Inside a vertical, covered channel this saddle, 120 a year, lifts a screwdriver; 3 kg moves in all. Heights are from the rail's seat, widths from its middle, in mm.

- Channel: walls 84 apart inside, 90 outside, 36 high. Cover: 80 wide, fixed, at heights 44 to 51.
- Two carriages, 34 wide, 64 between centres, tops at 28; M4 threads 26 x 26 in each.
- Toothed belt, 10 wide, mid-height 39.5, both strands' backs 17.1 out, pull 75 N. A toothed clamp presses one strand outward; two M4 screws, 18 apart, 5 out.
- Tool plate: seat at 56, six M4 screws, 93 across, rows 40 apart, the middle row 5 above the saddle's middle. The bit is pushed up with 37 N, 73 beyond the seat.
- Home flag: two M4 screws, 18 apart, 26 out opposite the clamp, face at 16.
- Buffers, 10 in diameter, 34.5 out at height 23, 208 between faces; travel 100.

Between the channel's walls and its cover there is a gap of 8 mm on each side, and that is the way out to the tool. Wings 6 mm thick pass through it with 1 mm free above and below. Outside the cover they rise to the seat at 56, as ribs 11 mm wide that take the six M4 threads.

The bit's push acts at 129 and the belt holds against it at 39.5, a lever of 89.5 mm: 37 x 89.5 = 3.3 N m, or 52 N on each of the two carriages. The body is 78 mm wide, 3 mm clear of each wall, and 104 mm long, which leaves 2 mm before each buffer. Its sides reach down to 16 to meet them.

The carriages' screws are countersunk in the 6 mm floor, since the belt runs 0.5 mm above it. A jaw at 17.1 backs the clamped strand.

Milled from 6061-T6 flat bar in two set-ups, then tumbled and anodised, it needs no casting pattern.

The part in CadQuery (millimetres):

```python
"""Z saddle. x runs down the channel from the saddle's middle, y across from the rail's middle, z out from the rail's seat."""

import cadquery as cq

BOTH = (-1, 1)
M4, M4_PITCH, M4_CLEARANCE = 4, 0.7, 4.5
COUNTERSINK = 2.24  # ISO 10642: head over thread
CLAMP_L = 30
CLAMP_SCREW_Y = 5
CLAMP_HOLES = 18
JAW_Y = 17.1  # the face that backs the belt
BLOCK_TOP, BLOCK_W, BLOCK_ALONG, BLOCK_ACROSS = 28, 34, 26, 26
SADDLE_L, SADDLE_W, SADDLE_LEG, SADDLE_FLOOR, SADDLE_SIDE, BLOCK_SPAN, FLAG_Y = 104, 78, 16, 34, 43, 64, -26
Z_WALL_H = 36
Z_EAR, Z_EAR_TOP, Z_EAR_HOLES = (41, 52), 56, 40
TOOL_RISE = 5  # the tool plate's middle screws above the saddle's middle, toward -x


def level(z):
    return cq.Workplane("XY", origin=(0, 0, z))


# The body and its wings, with a recess for the carriages
recess = (BLOCK_W + 0.2) / 2
half = [
    (recess, BLOCK_TOP),
    (recess, SADDLE_LEG),
    (SADDLE_W / 2, SADDLE_LEG),
    (SADDLE_W / 2, Z_WALL_H + 1),
    (Z_EAR[1], Z_WALL_H + 1),
    (Z_EAR[1], Z_EAR_TOP),
    (Z_EAR[0], Z_EAR_TOP),
    (Z_EAR[0], SADDLE_SIDE),
]
saddle = (
    cq.Workplane("YZ")
    .polyline(half + [(-y, z) for y, z in reversed(half)])
    .close()
    .extrude(SADDLE_L / 2, both=True)
)

# A belt channel with the jaw in one side
channel, jaw, ramp = 21, CLAMP_L / 2 - 2, 8
way = (
    level(SADDLE_FLOOR)
    .polyline([
        (-SADDLE_L / 2, -channel),
        (SADDLE_L / 2, -channel),
        (SADDLE_L / 2, channel),
        (jaw + ramp, channel),
        (jaw, JAW_Y),
        (-jaw, JAW_Y),
        (-jaw - ramp, channel),
        (-SADDLE_L / 2, channel),
    ])
    .close()
    .extrude(SADDLE_SIDE - SADDLE_FLOOR)
    .edges("|Z")
    .edges(cq.selectors.BoxSelector(
        (-jaw - ramp - 1, channel - 1, SADDLE_FLOOR),
        (jaw + ramp + 1, channel + 1, SADDLE_SIDE),
    ))
    .fillet(9)
)
saddle = saddle.cut(way)

block_screws = [
    (s * BLOCK_SPAN / 2 + i * BLOCK_ALONG / 2, j * BLOCK_ACROSS / 2)
    for s in BOTH for i in BOTH for j in BOTH
]
clamp_screws = [(s * CLAMP_HOLES / 2, CLAMP_SCREW_Y) for s in BOTH]
flag_screws = [(s * CLAMP_HOLES / 2, FLAG_Y) for s in BOTH]
tool_screws = [(k * Z_EAR_HOLES - TOOL_RISE, s * sum(Z_EAR) / 2) for k in (-1, 0, 1) for s in BOTH]

# Blind threads have a tap drill that runs two pitches deeper
result = (
    saddle
    .copyWorkplane(level(SADDLE_FLOOR))
    .pushPoints(block_screws)
    .cskHole(M4_CLEARANCE, COUNTERSINK * M4, 90, depth=SADDLE_FLOOR - BLOCK_TOP)
    .copyWorkplane(level(SADDLE_FLOOR))
    .pushPoints(clamp_screws)
    .hole(M4, SADDLE_FLOOR - BLOCK_TOP)
    .copyWorkplane(level(SADDLE_LEG))
    .pushPoints(flag_screws)
    .circle(M4 / 2)
    .cutBlind(9)
    .copyWorkplane(level(SADDLE_LEG))
    .pushPoints(flag_screws)
    .circle((M4 - M4_PITCH) / 2)
    .cutBlind(9 + 2 * M4_PITCH)
    .copyWorkplane(level(Z_EAR_TOP))
    .pushPoints(tool_screws)
    .cboreHole(M4 - M4_PITCH, M4, 12, depth=12 + 2 * M4_PITCH)
)
```
